This plate carries the guide rollers of a lifting frame. Two face each other in every mast.

- Datum: mast centre in plan; heights from the floor.
- Two horizontal sleeves, 120 mm square, cross the mast at heights 1300 and 1420. The plate is welded to their faces, 60 mm from the centre.
- Rollers, up to 69.3 mm in diameter and 32.8 deep, have M16 studs 19 long. They run in a channel whose web face is 113 mm from the centre; its flange tips are at 83. The channel's top is at 1485.
- Two lugs for the lift cylinder, 20 kN, are welded to the plate's edges, 45 mm each side of centre, between heights 1165 and 1240.
- A second cylinder's flange seats on the outer edge: M10 screws 35 above and below either sleeve centre, 31 kN on four screws, two in each plate.
- 40 a year.

The roller depth puts the plate's outer face 80 mm from the mast centre, so the plate is 20 mm thick and passes the channel's flange tips by 3. That thickness also holds the 19 mm stud thread, and an M10 thread in the edge with 5 mm of steel on each side. The lift pull doesn't decide it: half of it over 90 × 20 mm is under 6 MPa.

I set the rollers 290 mm apart, at heights 1125 and 1415. The upper one keeps 35 mm of channel above it, and the lower one sits below the lugs. Each kN m of tilt on one plate then costs 3.4 kN a roller.

The edge has four M10 threads, 22 deep, covering both sleeve levels, so one plate fits every mast. It is laser-cut S355, 90 × 400 mm, then drilled and tapped.

The part in build123d (millimetres):

```python
"""Carriage plate, drawn lying flat: x runs outward from the mast centre, y is the height above the floor, and z = 0 is mid-thickness, 70 from the mast centre."""

from build123d import *

PITCH = {3: 0.5, 4: 0.7, 5: 0.8, 6: 1, 8: 1.25, 10: 1.5, 12: 1.75, 14: 2, 16: 2, 24: 3}
CHANNEL = (90, 40, 10)
SLEEVE_Z = (1300, 1420)
CARRIAGE_Z = (1080, 1480)
CARRIAGE_T = 20
ROLLER_Z = (1125, 1415)
FLANGE_BOLTS = (140, 70)
ROLLER_STUD = (16, 19)


def at(origin, z=(0, 0, 1), x=None):
    return Plane(origin, x_dir=x, z_dir=z).location


def outline(*points, mode=Mode.ADD):
    """In a sketch: a polygon of (x, y) or (x, y, corner radius)."""
    face = Face(Wire.make_polygon([p[:2] for p in points]))
    for x, y, radius in (p for p in points if len(p) > 2 and p[2]):
        face = face.fillet_2d(radius, [face.vertices().sort_by_distance((x, y, 0))[0]])
    add(face, mode=mode)


def pierce(diameter, points):
    """In a sketch: round holes."""
    with Locations(*points):
        Circle(diameter / 2, mode=Mode.SUBTRACT)


def bore(diameter, low, high, places=(Location(),)):
    add([place * Pos(0, 0, low) * Solid.make_cylinder(diameter / 2, high - low) for place in places], mode=Mode.SUBTRACT)


def tap(size, depth, places):
    """In a part: blind threads below the places, drilled three pitches deeper."""
    bore(size, -depth, 1, places)
    bore(round(size - PITCH[size] + 0.001, 1), -depth - 3 * PITCH[size], 0, places)


half = CHANNEL[0] / 2
with BuildPart() as plate:
    with BuildSketch():
        outline((-half, CARRIAGE_Z[0], 20), (half, CARRIAGE_Z[0], 20), (half, CARRIAGE_Z[1]), (-half, CARRIAGE_Z[1]))
        pierce(ROLLER_STUD[0], [(0, z) for z in ROLLER_Z])
    extrude(amount=CARRIAGE_T / 2, both=True)
    tap(10, 22, [at((half, z + way * FLANGE_BOLTS[1] / 2, 0), (1, 0, 0)) for z in SLEEVE_Z for way in (-1, 1)])

result = plate.part
```
